- Front of a freezer-rack drawer: it joins deck and runners, carries a swinging handle and shows a label card.
- Datum: panel's front face, middle plane, drawer's underside.
- Deck: four ears, two at this end, with their upper faces at 85.8 mm; the deck's top is at 87 mm and starts 14.4 mm behind the face.
- Runners: ledges 0.8 mm thick, starting 5 mm behind the face; inner bend clear within ±65.9 mm.
- Handle: 3 mm wire, its two ends on one axis 54 mm up and 1.5 mm in front of the face, from 43 to 55 mm each side of the middle. It swings 90° or more.
- Card: 68 x 33 x 0.3 mm, changed with gloves on.
- Pull: 100 N through the handle.
- Room: ±68 mm wide, up to 88 mm high, 15 mm in front.
- -80 to 121 °C; wiped with ethanol.
- 2,000 per year.

The 100 N pull sets the sheet: 1.2 mm stainless 304, thicker than a mere closure needs. The blank is laser cut and its top and bottom are folded back 14 mm. The top flange rests on the ears, flush with the deck. The bottom one lies on the runner ledges, cut back 2 mm a side to fit between their upright leaves.

Handle loops and label lips are raised from the same sheet between slits, in one press stroke. That adds no parts and leaves no crevice behind a bracket.

Each loop is 9 mm wide and stands 4.8 mm out. It leaves 3.6 mm for the 3 mm wire, so the handle swings freely with some frost on it.

Three lips stand 2.0 mm out, which leaves 0.8 mm for the card. It drops in from above and rests on the bottom lip. The side slits' upper ends hook round, so that they end along the stress of a pull.

The part in FreeCAD (millimetres):

```python
"""Front panel."""

import FreeCAD as App
import Part
from FreeCAD import Vector
from math import cos, radians, sin, tan

T = 0.8
THICK = 1.2
SPOT_D, SPOT_DEEP = 2.5, 0.1  # dents of the spot welds; the laser only marks their places
DRAWER_W = 135
DRAWER_H = 87
PANEL_EDGE = 14
PANEL_NOTCH, NOTCH_FROM = 2, 4.5  # lets the bottom flange in between the runners
PANEL_SPOT_X, PANEL_SPOT_Y = 60, 8
SLIT = 1
LABEL_W, LABEL_BOTTOM, LABEL_TOP = 75, 28, 64
LABEL_LIP, LABEL_R = 11.5, 4
LABEL_SLOPE = 40
CARD_GAP = 0.8
LOOP_X, LOOP_W, LOOP_L, LOOP_SLOPE = 46, 9, 13, 50
PIVOT_Z, PIVOT_PLAY = 54, 0.6
WIRE = 3


def rounded(*corners):
    """Edges along a row of corners, each given as a point and its radius; the ends are sharp."""
    edges = []
    last = corners[0][0]
    for (before, _), (corner, radius), (after, _) in zip(corners, corners[1:], corners[2:] + corners[-1:]):
        start = end = corner
        if radius:
            a, b = (before - corner).normalize(), (after - corner).normalize()
            half = a.getAngle(b) / 2
            start = corner + a * (radius / tan(half))
            end = corner + b * (radius / tan(half))
            middle = corner + (a + b).normalize() * (radius / sin(half) - radius)
        if last.distanceToPoint(start) > 1e-6:
            edges.append(Part.LineSegment(last, start).toShape())
        if radius:
            edges.append(Part.Arc(start, middle, end).toShape())
        last = end
    return edges


def through(edges):
    """Solid that cuts an outline, drawn on the front, through the sheet."""
    face = Part.Face(Part.Wire(edges)).translated(Vector(0, -2 * WIRE, 0))
    return face.extrude(Vector(0, 4 * WIRE, 0))


def mirrored(shape):
    return shape.mirror(Vector(0, 0, 0), Vector(1, 0, 0))


def make_rear_panel():
    """Origin in the middle of its face, level with the drawer's underside."""
    x = -DRAWER_W / 2
    section = rounded(
        (Vector(x, PANEL_EDGE, DRAWER_H), 0),
        (Vector(x, 0, DRAWER_H), 2 * THICK),
        (Vector(x, 0, T), 2 * THICK),
        (Vector(x, PANEL_EDGE, T), 0),
        (Vector(x, PANEL_EDGE, T + THICK), 0),
        (Vector(x, THICK, T + THICK), THICK),
        (Vector(x, THICK, DRAWER_H - THICK), THICK),
        (Vector(x, PANEL_EDGE, DRAWER_H - THICK), 0),
        (Vector(x, PANEL_EDGE, DRAWER_H), 0),
    )
    panel = Part.Face(Part.Wire(section)).extrude(Vector(DRAWER_W, 0, 0))
    for side in (-1, 1):
        corner = Vector(side * DRAWER_W / 2 - PANEL_NOTCH, NOTCH_FROM, T)
        panel = panel.cut(Part.makeBox(2 * PANEL_NOTCH, PANEL_EDGE, THICK, corner))
        spot = Vector(side * PANEL_SPOT_X, PANEL_SPOT_Y, DRAWER_H - SPOT_DEEP)
        panel = panel.cut(Part.makeCylinder(SPOT_D / 2, SPOT_DEEP, spot))
    return panel


def slot(a, b):
    """Slit with round ends about the points a and b."""
    along = (b - a).normalize() * (SLIT / 2)
    aside = Vector(-along.z, 0, along.x)
    return through([
        Part.LineSegment(a + aside, b + aside).toShape(),
        Part.Arc(b + aside, b + along, b - aside).toShape(),
        Part.LineSegment(b - aside, a - aside).toShape(),
        Part.Arc(a - aside, a - along, a + aside).toShape(),
    ])


def front_slits():
    """Slits that free the label lips and the loops, seen from the front."""
    x, z = LABEL_W / 2 - LABEL_LIP, LABEL_BOTTOM + LABEL_LIP
    edge, end, half = LABEL_W / 2, LABEL_TOP - LABEL_R, SLIT / 2
    hook = rounded(
        (Vector(edge + half, 0, end), 0),
        (Vector(edge + half, 0, LABEL_TOP + half), LABEL_R + half),
        (Vector(x - half, 0, LABEL_TOP + half), LABEL_R + half),
        (Vector(x - half, 0, z), 0),
        (Vector(x + half, 0, z), 0),
        (Vector(x + half, 0, LABEL_TOP - half), LABEL_R - half),
        (Vector(edge - half, 0, LABEL_TOP - half), LABEL_R - half),
        (Vector(edge - half, 0, end), 0),
    )  # ends along the stress of a pull
    hook.append(Part.Arc(Vector(edge - half, 0, end), Vector(edge, 0, end - half), Vector(edge + half, 0, end)).toShape())
    past = half * cos(radians(45))
    slits = [
        through(hook),
        slot(Vector(x - past, 0, z + past), Vector(edge + past, 0, LABEL_BOTTOM - past)),
    ]
    for side in (-1, 1):
        at = LOOP_X + side * (LOOP_W + SLIT) / 2
        slits.append(slot(Vector(at, 0, PIVOT_Z - LOOP_L / 2), Vector(at, 0, PIVOT_Z + LOOP_L / 2)))
    slits += [mirrored(s) for s in slits]
    middle = Part.makeBox(2 * x, 4 * WIRE, SLIT, Vector(-x, -2 * WIRE, z - half))
    return middle.multiFuse(slits).removeSplitter()


def plateau(fold, inward):
    """Section across a label lip: it is joggled out of the face, with inside radii of one thickness."""
    slope, out = radians(LABEL_SLOPE), THICK + CARD_GAP
    run = out / tan(slope)
    front, back = THICK * tan(slope / 2), 2 * THICK * tan(slope / 2)

    def at(distance, y):
        return fold + inward * distance + Vector(0, y, 0)

    return Part.Face(Part.Wire(rounded(
        (at(0, 0), 0),
        (at(front, 0), THICK),
        (at(front + run, -out), 2 * THICK),
        (at(LABEL_LIP, -out), 0),
        (at(LABEL_LIP, THICK - out), 0),
        (at(back + run, THICK - out), THICK),
        (at(back, THICK), 2 * THICK),
        (at(0, THICK), 0),
        (at(0, 0), 0),
    )))


def make_loop():
    """Loop for the wire on the right, and the window that it fills in the sheet."""
    eye, slope = (WIRE + PIVOT_PLAY) / 2, radians(LOOP_SLOPE)
    apex = eye + (eye + THICK) / cos(slope)
    root = apex / tan(slope)
    apex_in = eye + eye / cos(slope)
    root_in = (apex_in + THICK) / tan(slope)
    foot = root + THICK * tan(slope / 2)
    x = LOOP_X - LOOP_W / 2
    section = rounded(
        (Vector(x, 0, PIVOT_Z + foot), 0),
        (Vector(x, 0, PIVOT_Z + root), THICK),
        (Vector(x, -apex, PIVOT_Z), eye + THICK),
        (Vector(x, 0, PIVOT_Z - root), THICK),
        (Vector(x, 0, PIVOT_Z - foot), 0),
        (Vector(x, THICK, PIVOT_Z - foot), 0),
        (Vector(x, THICK, PIVOT_Z - root_in), 2 * THICK),
        (Vector(x, -apex_in, PIVOT_Z), eye),
        (Vector(x, THICK, PIVOT_Z + root_in), 2 * THICK),
        (Vector(x, THICK, PIVOT_Z + foot), 0),
        (Vector(x, 0, PIVOT_Z + foot), 0),
    )
    loop = Part.Face(Part.Wire(section)).extrude(Vector(LOOP_W, 0, 0))
    window = Part.makeBox(LOOP_W + SLIT, 4 * WIRE, 2 * foot, Vector(x - SLIT / 2, -2 * WIRE, PIVOT_Z - foot))
    return loop, window


def make_lips():
    """Label lips on the right and at the bottom, each with its outline along the middle of the slits."""
    edge, x, z = LABEL_W / 2, LABEL_W / 2 - LABEL_LIP, LABEL_BOTTOM + LABEL_LIP
    side = plateau(Vector(edge, 0, LABEL_BOTTOM), Vector(-1, 0, 0)).extrude(Vector(0, 0, LABEL_TOP - LABEL_BOTTOM))
    side_outline = through(rounded(
        (Vector(edge, 0, LABEL_BOTTOM), 0),
        (Vector(edge, 0, LABEL_TOP), LABEL_R),
        (Vector(x, 0, LABEL_TOP), LABEL_R),
        (Vector(x, 0, z), 0),
        (Vector(edge, 0, LABEL_BOTTOM), 0),
    ))
    bottom = plateau(Vector(-edge, 0, LABEL_BOTTOM), Vector(0, 0, 1)).extrude(Vector(LABEL_W, 0, 0))
    bottom_outline = through(rounded(
        (Vector(-edge, 0, LABEL_BOTTOM), 0),
        (Vector(edge, 0, LABEL_BOTTOM), 0),
        (Vector(x, 0, z), 0),
        (Vector(-x, 0, z), 0),
        (Vector(-edge, 0, LABEL_BOTTOM), 0),
    ))
    return (side, side_outline), (bottom, bottom_outline)


slits = front_slits()
(side, side_outline), (bottom, bottom_outline) = make_lips()
side = side.cut(slits).common(side_outline)
bottom = bottom.cut(slits).common(bottom_outline)
loop, window = make_loop()

panel = make_rear_panel().cut(slits)
for opening in (side_outline, mirrored(side_outline), bottom_outline, window, mirrored(window)):
    panel = panel.cut(opening)
panel = panel.multiFuse([side, mirrored(side), bottom, loop, mirrored(loop)])

result = panel.removeSplitter()
Part.show(result)
```
